When the rolls of a tow crimper head close without tow, a stop on each side catches the upper carrier and keeps the rolls 0.05 mm apart; this part is the carrier's half of that stop. It hangs under the carrier's flat underside, where a 13 mm floor has a 9 mm hole for an M8 x 25 screw from above, and reaches 62 mm down to a flat stop face 19 mm wide, while on one side the heads of some setting screws end 14 mm from its axis. It lands there at every closing and then carries 2.3 kN, 249 mm from the carrier's pivot with the nip at 133 mm; plan for wash-down and 80 pieces a year.

The roll gap is only 0.05 mm, so the pin has to be stiff rather than strong. At 15 mm across and 62 mm long it shortens by 2300 x 62/(210,000 x 177) = 0.004 mm, and the lever of 133/249 about halves that at the nip. It also leaves 6.5 mm beside the heads of the setting screws.

The lower end keeps a flat 13 mm across inside a 1 mm chamfer. It presses with 2300/133 = 17 N/mm². That is low, but the carrier lands on it again and again, and wear there would close the gap. So I use C45, whose end face can be induction hardened, and nickel plate the pin against the wet.

The upper end has an M8 thread 15 mm deep, for the 12 mm of screw that come through the carrier's floor. The weakest section, around that thread, sees 2300/126 = 18 N/mm².

CAD program (OpenSCAD, mm):

```openscad
// Stop pin. Its lower end lies on z = 0, and the carrier's underside at z = 62.

$fn = 96;

PITCH = 1.25;  // M8, ISO 261 coarse
CORE = 6.8;
POINT = 0.3;  // a drill's point, in diameters
ROLL_D = 120;
LOWER_Z = 85;
UPPER_Z = LOWER_Z + ROLL_D;
STOP_PIN_D = 15;
STOP_Z = 143;
eps = 0.01;

// A round bar on z = 0, chamfered at both ends.
module pin(d, length, bottom, top) {
    rotate_extrude()
        polygon([
            [0, 0],
            [d / 2 - bottom, 0],
            [d / 2, bottom],
            [d / 2, length - top],
            [d / 2 - top, length],
            [0, length]
        ]);
}

// Blind threads, drilled three pitches deeper.
module tap(d, depth) {
    drilled = depth + 3 * PITCH;
    rotate_extrude()
        polygon([
            [0, eps],
            [0, -drilled - POINT * CORE],
            [CORE / 2, -drilled],
            [CORE / 2, -depth],
            [d / 2, -depth],
            [d / 2, eps]
        ]);
}

length = UPPER_Z - STOP_Z;

difference() {
    pin(STOP_PIN_D, length, bottom = 1, top = 0.3);
    translate([0, 0, length]) tap(8, 15);
}
```
